In a door-lock actuator this screw turns with a 3 mm steel axle and moves a nut 16 mm along it, 9.6 mm per turn. From the axle's front end, the 5 mm long nut is centred between 7.8 and 23.8 mm, and a fixed plastic bearing block with a 3.2 mm bore begins at 32.8 mm and takes the push, up to 240 N. A hand pushing on the nut must be able to spin the screw; all of it runs greased inside a tube that narrows to 7.5 mm, at −40 to 80 °C, and 200,000 are made yearly.

Back-driving decides the thread. With 9.6 mm lead on a 5.8 mm pitch diameter the lead angle is 28°, far above the friction angle of a greased thread, about 7°. Three starts share the load and leave each ridge 1.6 mm wide at the pitch line. The 6.8 mm crest clears the tube.

The screw is PA6 moulded directly on the axle, whose knurl holds it. The sleeve is only 0.8 mm thick at the thread's root, and the steel inside keeps it from shrinking in length. Four radial slides form the thread, and flanks of 36° let them withdraw.

At the rear the screw ends in a plain disc, 5 mm across and 1 mm thick, which runs against the bearing block. The ring in contact is π/4 × (5² − 3.2²) = 11.6 mm², so the worst push gives about 21 MPa.

CAD program (FreeCAD, mm):

```python
"""Spindle. The screw with its thrust face, moulded on the axle; z runs rearward along the axle, whose front end is at z = 3.2."""

import FreeCAD as App
import Part
from FreeCAD import Vector
from math import cos, radians, sin, tan

WALL = 1.8
SLIP = 0.1
POCKET_L = 6.4
POCKET_Y = 41
BLOCK_Y = (POCKET_Y - POCKET_L / 2 - WALL, POCKET_Y + POCKET_L / 2 + WALL)
LEAD, STARTS, FLANK, CREST_R, PITCH_R, ROOT_R = 9.6, 3, 36, 3.4, 2.9, 2.3  # lead angle 28 degrees: a hand drives it backwards
SCREW_Y = 5.5
AXLE_D = 3
THRUST_D = 5
THRUST_L = 1
JOURNAL_Y = (BLOCK_Y[0] - SLIP, BLOCK_Y[1] + SLIP)


def polar(r, angle):
    return Vector(r * cos(radians(angle)), r * sin(radians(angle)), 0)


def lobed(count, flank, root):
    """A ring of teeth, one on +x; a flank is an arc through three (radius, angle) points."""
    ring = []
    for k in range(count):
        rise, fall, following = [
            [polar(r, 360 * n / count + way * a) for r, a in flank]
            for n, way in ((k, -1), (k, 1), (k + 1, -1))
        ]
        ring += [
            Part.Arc(rise[0], rise[1], rise[2]).toShape(),
            Part.Arc(rise[2], polar(flank[-1][0], 360 * k / count), fall[2]).toShape(),
            Part.Arc(fall[2], fall[1], fall[0]).toShape(),
            Part.Arc(fall[0], polar(root, 360 * (k + 0.5) / count), following[0]).toShape(),
        ]
    return Part.Wire(ring)


def ridge(r):
    """Half the width of the screw's thread along the axis, at radius r."""
    return LEAD / STARTS / 4 + (PITCH_R - r) * tan(radians(FLANK))


def twist(profile, length, lead):
    """Sweep a profile up the z axis, turning it once per lead."""
    spine = Part.Wire([Part.makeLine(Vector(0, 0, 0), Vector(0, 0, length))])
    helix = Part.Wire(Part.makeHelix(lead, length, 1))
    sweep = Part.BRepOffsetAPI.MakePipeShell(spine)
    sweep.setAuxiliarySpine(helix, True, 0)
    sweep.add(profile)
    sweep.build()
    sweep.makeSolid()
    return sweep.shape()


length = JOURNAL_Y[0] - THRUST_L - SCREW_Y
profile = lobed(
    STARTS,
    [(r, 360 * ridge(r) / LEAD) for r in (ROOT_R, PITCH_R, CREST_R)],
    ROOT_R,
)
thread = twist(profile, length, LEAD)
thread.translate(Vector(0, 0, SCREW_Y))
thrust = Part.makeCylinder(THRUST_D / 2, THRUST_L, Vector(0, 0, SCREW_Y + length))
bore = Part.makeCylinder(AXLE_D / 2, length + THRUST_L + 2, Vector(0, 0, SCREW_Y - 1))
spindle = thread.fuse(thrust).cut(bore)

result = spindle
Part.show(result)
```
